Datum: the ground under the middle of the front axle; x sideways, y rearward, z up, in mm.

- Job: close the rear of a small rover's body, carry two microphones, and support the back of its outer shell.
- Body: level top at z 182, with a hatch from x -80 to 80 that ends at y 408. Another cover closes it ahead of y 300. M3 threads at (±112, 318) and (±61, 424).
- Microphones: round, 14 x 3, facing sideways at (±116, 376, 205). Their 2.5 mm leads must reach the hatch out of sight.
- Shell: rests at (±155, 402, 196) on each side, with an M3 thread above each point, reached from below. Each point is the top of a round socket in the shell, 15 wide and 3 deep, open downward.
- Load: up to 50 N down on either shell support.
- Indoors, with dust. One a year.

One part has to join a cover, two microphone mounts and two outlying supports. Printing it in PA12 makes all of them in one piece, without a mould for a single copy.

The deck is hollow to z 210, which leaves a 3 mm top and room for cables. Its tail carries fins 6 mm thick. The gaps between them start at y 388, which leaves 3 mm of nylon behind the hollow and closes the body here. Gaps from y 380 would cut into the hollow, and slits 7.6 mm wide and just under 3 mm long would let in a little dust.

Each shell support is a 14 mm pillar on an arm 9 mm deep and about 12 mm wide. The pillar stands 36 mm beyond the foot: 50 N x 36 mm over a section modulus of 166 mm³ gives 11 MPa, about a quarter of the nylon's strength. A stepped bore lets the shell's screw come up from below.

The microphones sit in 14.6 mm pockets, 3.5 mm deep. From each a 5 mm bore slopes down into the hollow deck. The microphone's stalk runs in to x 92, into the deck's side, on the left and likewise on the right, so the lead stays covered all the way. A stalk that ended at x 100 would leave an open gap about 6 mm wide before the deck's side, and the lead would show there. The deck's own screws clamp 4 mm of nylon.

The model, in FreeCAD:

```python
"""Rear deck. The deck with its finned tail, and the two blades that hold the microphones."""

import FreeCAD as App
import Part
from FreeCAD import Vector

M3_CLEAR = 3.4
M3_HEAD = 6.5
PLAY = 0.3
SHELL_SEATS = [(122, 266, 222), (155, 402, 196)]  # tops of the pillars that carry the shell
PILLAR_D, PILLAR_GRIP = 14, 10
BELLY_Z = 104
RIM_Z = 182
FINS = 15
FIN_PITCH = 13.6
FIN_T = 6
FIN_TOP = 214
DECK_Y = 300  # where the cover ahead and the rear deck meet
DECK_SCREWS = [(112, 318), (4.5 * FIN_PITCH, 424)]
COVER_T = 4
EAR_PLAN, MIC_AT, MIC_D = [(94, 316), (162, 448), (110, 444), (82, 382), (84, 320)], (116, 376, 205), 14
DECK_PLAN, DECK_ROOM = [(98, DECK_Y), (98, 410), (78, 436)], ([(92, 303), (92, 400), (74, 414)], [(86, 303), (86, 370), (80, 376)])
UP = Vector(0, 0, 1)
DOWN = Vector(0, 0, -1)
IN = Vector(-1, 0, 0)


def ear_z(x, y):
    """Height of the blades beside the rear deck."""
    return 231 - 0.3 * (x - 90) - (0.004 if y > 375 else 0.001) * (y - 375) ** 2


def whole(half):
    """A half outline and its mirror image as one outline."""
    return [*half, *((-x, y) for x, y in half[::-1] if x)]


def inset(plan, by):
    """An anticlockwise outline with its edges moved inward, the edge after each corner by its own amount."""
    ways = [(Vector(*b) - Vector(*a)).normalize() for a, b in zip(plan, plan[1:] + plan[:1])]
    out = []
    for k, (x, y) in enumerate(plan):
        u, v = ways[k - 1], ways[k]
        move = (v * by[k - 1] - u * by[k]) * (1 / u.cross(v).z)
        out.append((x + move.x, y + move.y))
    return out


def spline(points, parameters):
    """An edge through points, at the given parameters."""
    curve = Part.BSplineCurve()
    curve.interpolate(Points=points, Parameters=parameters)
    return curve.toShape()


def ring(plan, z, r=0.0, lift=0.0):
    """An outline with its corners eased over r, at the height z or laid on the surface z(x, y) + lift."""
    def up(p):
        return Vector(p.x, p.y, (z(p.x, p.y) if callable(z) else z) + lift)

    pts = [Vector(*p) for p in plan]
    ease = []
    for k, p in enumerate(pts):
        sides = [q - p for q in (pts[k - 1], pts[(k + 1) % len(pts)])]
        ease.append([p + s * (min(r, 0.45 * s.Length) / s.Length) for s in sides])
    steps, edges = [k / 5 for k in range(6)], []
    for k, (p, (a, b)) in enumerate(zip(pts, ease)):
        c = ease[(k + 1) % len(pts)][0]
        if r:
            corner = Part.BezierCurve()
            corner.setPoles([up(a), up(p), up(b)])
            edges.append(corner.toShape())
        if callable(z):
            edges.append(spline([up(b + (c - b) * t) for t in steps], steps))
        else:
            edges.append(Part.makeLine(up(b), up(c)))
    return Part.Wire(edges)


def stack(*rings):
    """A faceted body through rings."""
    return Part.makeLoft(list(rings), True, True)


def prism(plan, z0, z1, r=0.0):
    return Part.Face(ring(plan, z0, r)).extrude(Vector(0, 0, z1 - z0))


def rod(at, way, d, length):
    """A cylinder from a point along a direction."""
    return Part.makeCylinder(d / 2, length, Vector(*at), way)


def trim(plan, surface, bevels, r=0.0, drop=7):
    """Upright walls round a plan, bevelled where they meet the surface."""
    top = inset(plan, [b * (drop + 4) / drop for b in bevels])
    return stack(ring(plan, 60, r), ring(plan, surface, r, -drop), ring(top, surface, r, 4), ring(top, 290, r))


def section(points, y):
    """A curve across the rover through points (x, z), closed below."""
    top = [Vector(x, y, z) for x, z in points]
    rest = [top[-1], Vector(top[-1].x, y, -20), Vector(top[0].x, y, -20), top[0]]
    return Part.Wire([spline(top, [float(k) for k in range(len(top))]), *(Part.makeLine(a, b) for a, b in zip(rest, rest[1:]))])


def under_patch(surface, depth, xs, ys):
    return Part.makeLoft([section([(x, surface(x, y) - depth) for x in xs], y) for y in ys], True, False, False, 8)


def pairs(*bodies):
    """Bodies on the left, with their images on the right."""
    return [*bodies, *(b.mirror(Vector(0, 0, 0), Vector(1, 0, 0)) for b in bodies)]


def pillar(x, y, top, foot):
    """A pillar for the white shell, with a lead-in."""
    r = PILLAR_D / 2
    shaft = Part.makeCylinder(r, top - 0.8 - foot, Vector(x, y, foot))
    return shaft.fuse(Part.makeCone(r, r - 0.8, 0.8, Vector(x, y, top - 0.8)))


def pillar_hole(x, y, top):
    """For the screw that comes up through a pillar."""
    return [rod((x, y, top), DOWN, M3_CLEAR, PILLAR_GRIP + 1), rod((x, y, top - PILLAR_GRIP), DOWN, M3_HEAD, top - BELLY_Z)]


def fin_places():
    return [(k - (FINS - 1) / 2) * FIN_PITCH for k in range(FINS)]


def cover_hole(at):
    return [rod((*at, RIM_Z), UP, M3_CLEAR, 10), rod((*at, RIM_Z + COVER_T), UP, M3_HEAD, 24)]


def ear():
    """A blade beside the rear deck, on its foot and stalk, with the arm and pillar for the white shell."""
    (x, y, z), mic_x = SHELL_SEATS[1], MIC_AT[0]

    def under(depth):
        return under_patch(ear_z, depth, (70, 120, 170), range(305, 466, 20))

    blade = under(0).common(trim(EAR_PLAN, ear_z, [1, 3, 5, 5, 3], 5, 4)).cut(under(7))
    stalk = prism([(92, 364), (mic_x, 364), (mic_x, 398), (92, 398)], RIM_Z + 1, 240, 3).common(under(4))  # the stalk runs into the deck's side, to cover the lead
    foot = prism([(94, 310), (119, 310), (119, 402), (94, 402)], RIM_Z, RIM_Z + COVER_T + 0.5, 4)
    arm = prism([(104, 383), (x + 1, y - 5), (x - 1, y + 5), (104, 396)], RIM_Z + 1, z - 4)
    return blade.fuse(stalk).fuse(foot).fuse([arm, pillar(x, y, z, RIM_Z)]).removeSplitter()


plan, base, gap = whole(DECK_PLAN), RIM_Z + COVER_T, FIN_PITCH - FIN_T
deck = stack(ring(plan, RIM_Z, 5), ring(plan, base, 5), ring(inset(plan, [8, 20, 44, 20, 8, 0]), FIN_TOP - 1, 5))

# Fins of the tail; the gaps between them stay 3 clear of the room inside
profile = [(388, FIN_TOP), (388, FIN_TOP - 9), (392, FIN_TOP - 9), (419, base + 1), (440, base + 1), (440, FIN_TOP), (388, FIN_TOP)]
gaps = []
for x in fin_places()[1:-2]:
    outline = Part.makePolygon([Vector(x + FIN_T / 2, y, z) for y, z in profile])
    gaps.append(Part.Face(outline).extrude(Vector(gap, 0, 0)))
deck = deck.cut(gaps)
deck = deck.fuse(pairs(ear())).removeSplitter()

# Room inside, microphones with their cable ways, and screws
deck = deck.cut(stack(ring(whole(DECK_ROOM[0]), RIM_Z, 5), ring(whole(DECK_ROOM[1]), FIN_TOP - 4, 3)))
deck = deck.cut(pairs(
    *pillar_hole(*SHELL_SEATS[1]),
    rod(MIC_AT, IN, MIC_D + 2 * PLAY, 3.5),
    rod(MIC_AT, IN, 5, 12),
    rod(Vector(*MIC_AT) + IN * 10, Vector(-2, 0, -1), 5, 28),
))
deck = deck.cut(pairs(*(hole for at in DECK_SCREWS for hole in cover_hole(at))))

result = deck.removeSplitter()
Part.show(result)
```
